We need the driven rotor of a screw compressor. It runs beside a three-lobed male on an axis 68 mm away, geared so that the male turns 5/3 as fast; they must never touch. The male's tip radius is 49.8 mm and it twists 240° left-handed over the rotor's length. Its flanks will be generated from your profile.

Your barrel is 85 mm across and 236 long between end walls. Keep 0.2 mm cold at the tips, 0.15 at the front and about 0.5 at the rear for growth. In the section, take 0.12 mm off your profile for the gap between the rotors; the male gives as much.

The steel shaft's seat is 25.051 to 25.060 mm, and the rotor is to be shrunk on it. A knurled band of the seat, from 3 to 33 mm behind the barrel's front wall, drives the rotor when heat eases the fit. Speed 13,700 rpm, air at 0.8 bar, -30 to 120 °C, with the rotor up to 40 K hotter than the barrel. It must allow balancing. 4,000 a year.

The 5/3 speed ratio against three lobes gives five flutes, and the same ratio turns the male's 240° into 144° of right-hand twist.

I keep the section simple: round crests, straight parallel flanks 7.8 mm apart, and round flute floors of 16 mm radius. A large ball cutter reaches all of it, and the male follows from it by rolling. The crests stand at 42.3 mm radius, 0.2 clear of the barrel; the length is 235.3.

The material is A356, cast near shape, brought to T6, then milled and coated. It needs the T6 strength for the shrink fit, as only 18.0 - 12.5 = 5.5 mm of metal lies under each flute. The bore is 25 H6. In a barrel at 120 °C the rotor can reach 160 °C, and the fit then loses 25 x 11.5e-6 x 140 = 0.040 mm. The loosest pair has only 0.038, even before spin takes its share, so the shrink fit alone may not grip when hot, and the shaft's knurled band must drive the rotor.

Each end has five 5 mm holes, 6 deep, one in each lobe, and balancing deepens some of them.

The part in CadQuery (millimetres):

```python
"""Female rotor."""

import math
import cadquery as cq


def polar(r, angle, centre=(0, 0)):
    return centre[0] + r * math.cos(math.radians(angle)), centre[1] + r * math.sin(math.radians(angle))


CENTRES = 68
MALE_LOBES, FEMALE_LOBES, MALE_WRAP = 3, 5, -240
MALE_R, FEMALE_R, CREST_R, ROTOR_L = 50, 42.5, 4, 235.3
TIP_GAP = 0.2
ROTOR_GAP = 0.12
FEMALE_WRAP = -MALE_WRAP * MALE_LOBES / FEMALE_LOBES
FEMALE_TRIM, TRIM_DEPTH = (20, 5), 6  # place and size of a hole in each lobe's ends; some are deepened to balance rotor and shaft to ISO 21940 G2.5
SHAFT_D = 25


def lobe_points():
    """Ends and middles of a lobe's arcs: the female has round crests, straight flanks and round roots."""
    half = math.pi / FEMALE_LOBES
    crest, root = FEMALE_R - TIP_GAP + ROTOR_GAP - CREST_R, CENTRES - MALE_R + TIP_GAP - ROTOR_GAP
    root_r = (root * math.sin(half) - CREST_R) / (1 - math.sin(half))
    crest_r = CREST_R - ROTOR_GAP
    tip = (crest + crest_r, 0)
    shoulder = polar(crest_r, 45, (crest, 0))
    flank_top = (crest, crest_r)
    flank_foot = ((root + root_r) * math.cos(half), crest_r)
    apex = polar(root - ROTOR_GAP, 180 / FEMALE_LOBES)
    return tip, shoulder, flank_top, flank_foot, apex


def rotor_section():
    tip, shoulder, flank_top, flank_foot, apex = lobe_points()

    def turn(point, k, side=1):
        """A lobe's point, or its mirror image (side=-1), on lobe k."""
        x, y = point
        return polar(math.hypot(x, y), k * 360 / FEMALE_LOBES + side * math.degrees(math.atan2(y, x)))

    section = cq.Workplane("XY").moveTo(*tip)
    for k in range(FEMALE_LOBES):
        section = (
            section
            .threePointArc(turn(shoulder, k), turn(flank_top, k))
            .lineTo(*turn(flank_foot, k))
            .threePointArc(turn(apex, k), turn(flank_foot, k + 1, -1))
            .lineTo(*turn(flank_top, k + 1, -1))
            .threePointArc(turn(shoulder, k + 1, -1), turn(tip, k + 1))
        )
    return section.close()


def trim_holes(z):
    """The holes in one end, from z up, each in the middle of its lobe at half depth."""
    r, d = FEMALE_TRIM
    start = FEMALE_WRAP * (z + TRIM_DEPTH / 2) / ROTOR_L
    return (
        cq.Workplane("XY", origin=(0, 0, z))
        .polarArray(r, start, 360, FEMALE_LOBES)
        .circle(d / 2)
        .extrude(TRIM_DEPTH)
    )


rotor = (
    rotor_section()
    .twistExtrude(ROTOR_L, FEMALE_WRAP)
    .cut(cq.Workplane("XY").circle(SHAFT_D / 2).extrude(ROTOR_L))
    .cut(trim_holes(0))
    .cut(trim_holes(ROTOR_L - TRIM_DEPTH))
)

result = rotor
```
